Under a crop-spraying drone, two parallel rails join body, landing gear, tank and spray boom. Each is clamped by vertical bolts. Stations are measured along the rail from the drone's centre, positive aft:

- ±34 mm: landing gear, from below, M5
- ±122 mm: posts up to the body, M5
- ±153 mm: tank, from below, M5
- 227 mm: spray boom, from below, M4

A flat tray for the batteries lies on top, from the front end to 218 mm, under the same M5 bolts. The worst case is a hard landing: the gear pushes up with 161 N at each of its two stations, and the weight bears down at the posts and the tank. The rail gets wet with spray. 48 are needed a year, and the bolts must stay tight after repeated removal of the tank.

A straight member with flat faces above and below is stock square tube. I take 25 × 25 × 1.5 in 6061-T6, sawn to 405 mm, from −165 to 240, and drilled in a jig.

If all the weight bore at the outermost stations, the moment would be 161 × (0.153 − 0.034) = 19 N m. At the landing gear's holes the section modulus is about 790 mm³, so the stress is 24 MPa.

Bolts would squeeze a hollow tube and work loose. So each hole is 8.2 mm in one wall, to let in an 8 mm sleeve, and only clears the bolt in the other, on which the sleeve stands. The M5 holes take their sleeves from above, under the tray. The M4 hole at 227 is open from below, because there one sleeve can reach on into the boom.

The part in FreeCAD (millimetres):

```python
"""Payload rail."""

import FreeCAD as App
import Part
from FreeCAD import Vector

CLEAR = {3: 3.4, 4: 4.5, 5: 5.5, 6: 6.6, 8: 8.5}
TUBE_PLAY = 0.1
BAR, BAR_WALL, BAR_CORNER = 25, 1.5, 0.5  # extruded square tube
CRUSH_D = 8
RAIL_FRONT = -165
RAIL_REAR = 240
POST_Y = 122
PAYLOAD_Y = 153  # the screws that carry the tank, two in each rail
RISER_BOLT = 34
BOOM_Y = 227
BOTH = (-1, 1)


def make_tube(section, start, end, holes=()):
    """A length of tube along x. Each hole is (x, across, side, diameter, through both walls), drilled from the side "+Y", "-Y", "+Z" or "-Z"."""
    length = end - start
    if section["type"] == "tube":
        base, along = Vector(start, 0, 0), Vector(1, 0, 0)
        outer = Part.makeCylinder(section["d"] / 2, length, base, along)
        inner = Part.makeCylinder(section["d"] / 2 - section["wall"], length, base, along)
    else:
        w, h = section["w"], section["h"]
        outer = Part.makeBox(length, w, h, Vector(start, -w / 2, -h / 2))
        corners = [e for e in outer.Edges if abs(e.Vertexes[0].X - e.Vertexes[1].X) > 1e-6]
        outer = outer.makeFillet(section["r"], corners)
        w, h = w - 2 * section["wall"], h - 2 * section["wall"]
        inner = Part.makeBox(length, w, h, Vector(start, -w / 2, -h / 2))
    tube = outer.cut(inner)
    for hole in holes:
        mouth, outward, depth = hole_way(section, hole)
        tube = tube.cut(Part.makeCylinder(hole[3] / 2, depth, mouth, -outward))
    return tube


def hole_way(section, hole):
    """A tube hole's mouth, its outward direction and its depth."""
    x, across, side, _, through = hole
    sign = -1 if side[0] == "-" else 1
    size = section.get("d") or section["w" if side[1] == "Y" else "h"]
    depth = size if through else section["wall"] + 3
    if side[1] == "Y":
        return Vector(x, sign * size / 2, across), Vector(0, sign, 0), depth
    return Vector(x, across, sign * size / 2), Vector(0, 0, sign), depth


def box_tube(w, h):
    return {"type": "box", "w": w, "h": h, "wall": BAR_WALL, "r": BAR_CORNER}


def opposite(side):
    return ("+" if side[0] == "-" else "-") + side[1]


def sleeved(stations, side, d, across=0):
    """Holes for bolts of diameter d whose crush sleeves go in from side, and stand on the far wall."""
    return [hole for x in stations for hole in ((x, across, side, CRUSH_D + 2 * TUBE_PLAY, False), (x, across, opposite(side), CLEAR[d], False))]


RAIL_SCREWS = [side * y for side in BOTH for y in (RISER_BOLT, POST_Y, PAYLOAD_Y)]
RAIL = (box_tube(BAR, BAR), RAIL_FRONT, RAIL_REAR, sleeved(RAIL_SCREWS, "+Z", 5) + sleeved([BOOM_Y], "-Z", 4))

result = make_tube(*RAIL)
Part.show(result)
```
